The deck of a slope mower carries a 35 kg engine and covers the knives.

Datum: cutter axis, in the top face; u along the machine's length, v toward the generator on the machine's right.

- Engine: four M10 bolts on a 254 mm circle at 45°; its 70 mm pilot projects 6 mm down.
- Generator drive at v = 247, sliding ±12 along v: a 42 mm boss ends level with the top face, and a 24 mm shaft goes on down; M8 bolts at u = ±105, v = 202 and 292.
- Belt guard below: M8 bolts at u = ±144, v = 85, 285, −35; and u = ±72, v = −147.
- Knives sweep 798 mm diameter, undersides 102 down.
- Four welded lift forks, 422 either side, 218 ahead and 246 behind.
- Rubber skirts close front and rear.
- Drive units stand 446 either side.
- 3 g jolts; stones; wet grass. 400 a year.

One sheet makes the top and both side walls, with two bends, so no weld lies in the path of stones thrown sideways. It is 4 mm S235, 884 mm wide, which leaves 4 mm to the drive units on each side.

The walls reach 110 mm down, 8 mm below the knives. Front and rear stay open for the skirts, and their edges are arcs of 760 mm radius, 986 mm apart at the middle.

In a 3 g jolt the engine bends the sheet across the middle: 1,030 N × 844 / 4 over a section of 914 × 4² / 6 gives 89 MPa, before any skirt rim or doubler helps.

The centre hole is 72 mm for the engine's pilot. The generator's opening is a slot 46 mm wide and 72 mm long, so the shaft can travel and the boss's end stays clear of the sheet. All holes are laser cut in the same setting as the outline, which keeps the belt drive in line without a jig.

CAD program (FreeCAD, mm):

```python
"""Deck. The origin is the brief's datum, with z up; y runs rearward along u, and x to the machine's left, against v."""

import FreeCAD as App
import Part
from FreeCAD import Vector
from math import cos, radians, sin, sqrt

PLATE = 4
CLEAR = {3: 3.4, 4: 4.5, 5: 5.5, 6: 6.6, 8: 9, 10: 11, 12: 13}
SIDES = (1, -1)  # both signs, for holes in mirrored pairs
DECK_X = 442
DECK_HALF = 493
DECK_DEEP = 110
DECK_R = 760
DECK_SIDE = DECK_HALF - DECK_R + sqrt(DECK_R ** 2 - (DECK_X - 2 * PLATE) ** 2)
ENGINE_PCD = 254
GENERATOR_OFF = 247
BELT_TURN = 90
SLIDE_RUN = 24
SLIDE_BOLTS = [(105 * a, 45 * b) for a in SIDES for b in SIDES]
BELT_PAN_BOLTS, PULLEY_PAN_BOLTS = ([(144 * s, y) for s in SIDES for y in ys] for ys in ((85, 285), (-35,)))
PAN_BOLTS, PAN_END_BOLTS = BELT_PAN_BOLTS + PULLEY_PAN_BOLTS, [(72 * s, -147) for s in SIDES]


def polar(r, angle, origin=(0, 0)):
    return origin[0] + r * cos(radians(angle)), origin[1] + r * sin(radians(angle))


def line(a, b):
    return Part.LineSegment(a, b).toShape()


def arc(a, b, c):
    return Part.Arc(a, b, c).toShape()


def hole(x, y, radius):
    return Part.makeCylinder(radius, PLATE + 2, Vector(x, y, -PLATE - 1))


ENGINE_BOLTS = [polar(ENGINE_PCD / 2, 45 + 90 * k) for k in range(4)]


def about(centre, offsets):
    return [(centre[0] + u, centre[1] + v) for u, v in offsets]


flat, low = DECK_X - 2 * PLATE, -DECK_DEEP


def at(x, z):
    return Vector(x, -DECK_SIDE, z)


def bend(r, angle, side):
    x, z = polar(r, angle, (flat, -2 * PLATE))
    return at(side * x, z)


inner = DECK_X - PLATE
section = Part.Wire([
    line(at(DECK_X, low), at(DECK_X, -2 * PLATE)),
    arc(at(DECK_X, -2 * PLATE), bend(2 * PLATE, 45, 1), at(flat, 0)),
    line(at(flat, 0), at(-flat, 0)),
    arc(at(-flat, 0), bend(2 * PLATE, 45, -1), at(-DECK_X, -2 * PLATE)),
    line(at(-DECK_X, -2 * PLATE), at(-DECK_X, low)),
    line(at(-DECK_X, low), at(-inner, low)),
    line(at(-inner, low), at(-inner, -2 * PLATE)),
    arc(at(-inner, -2 * PLATE), bend(PLATE, 45, -1), at(-flat, -PLATE)),
    line(at(-flat, -PLATE), at(flat, -PLATE)),
    arc(at(flat, -PLATE), bend(PLATE, 45, 1), at(inner, -2 * PLATE)),
    line(at(inner, -2 * PLATE), at(inner, low)),
    line(at(inner, low), at(DECK_X, low)),
])
deck = Part.Face(section).extrude(Vector(0, 2 * DECK_SIDE, 0))
corners = [e for e in deck.Edges if abs(e.CenterOfMass.z - low) < 1e-3 and e.Length < 2 * PLATE]
deck = deck.makeFillet(8, corners)

bowed = Part.Wire([
    arc(Vector(flat, DECK_SIDE, -PLATE), Vector(0, DECK_HALF, -PLATE), Vector(-flat, DECK_SIDE, -PLATE)),
    line(Vector(-flat, DECK_SIDE, -PLATE), Vector(-flat, -DECK_SIDE, -PLATE)),
    arc(Vector(-flat, -DECK_SIDE, -PLATE), Vector(0, -DECK_HALF, -PLATE), Vector(flat, -DECK_SIDE, -PLATE)),
    line(Vector(flat, -DECK_SIDE, -PLATE), Vector(flat, DECK_SIDE, -PLATE)),
])
deck = deck.fuse(Part.Face(bowed).extrude(Vector(0, 0, PLATE))).removeSplitter()

holes = [hole(0, 0, 36)]
holes += [hole(x, y, CLEAR[10] / 2) for x, y in ENGINE_BOLTS]

slot_r = 46 / 2
back, front = [GENERATOR_OFF + s * (SLIDE_RUN + 2) / 2 for s in (-1, 1)]
z = -PLATE - 1
slot = Part.Wire([
    line(Vector(slot_r, back, z), Vector(slot_r, front, z)),
    arc(Vector(slot_r, front, z), Vector(0, front + slot_r, z), Vector(-slot_r, front, z)),
    line(Vector(-slot_r, front, z), Vector(-slot_r, back, z)),
    arc(Vector(-slot_r, back, z), Vector(0, back - slot_r, z), Vector(slot_r, back, z)),
])
belt_holes = [Part.Face(slot).extrude(Vector(0, 0, PLATE + 2))]
belt_holes += [hole(x, y, CLEAR[8] / 2)
               for x, y in about((0, GENERATOR_OFF), SLIDE_BOLTS) + PAN_BOLTS + PAN_END_BOLTS]
holes += [h.rotated(Vector(0, 0, 0), Vector(0, 0, 1), BELT_TURN) for h in belt_holes]

result = deck.cut(holes).removeSplitter()
Part.show(result)
```
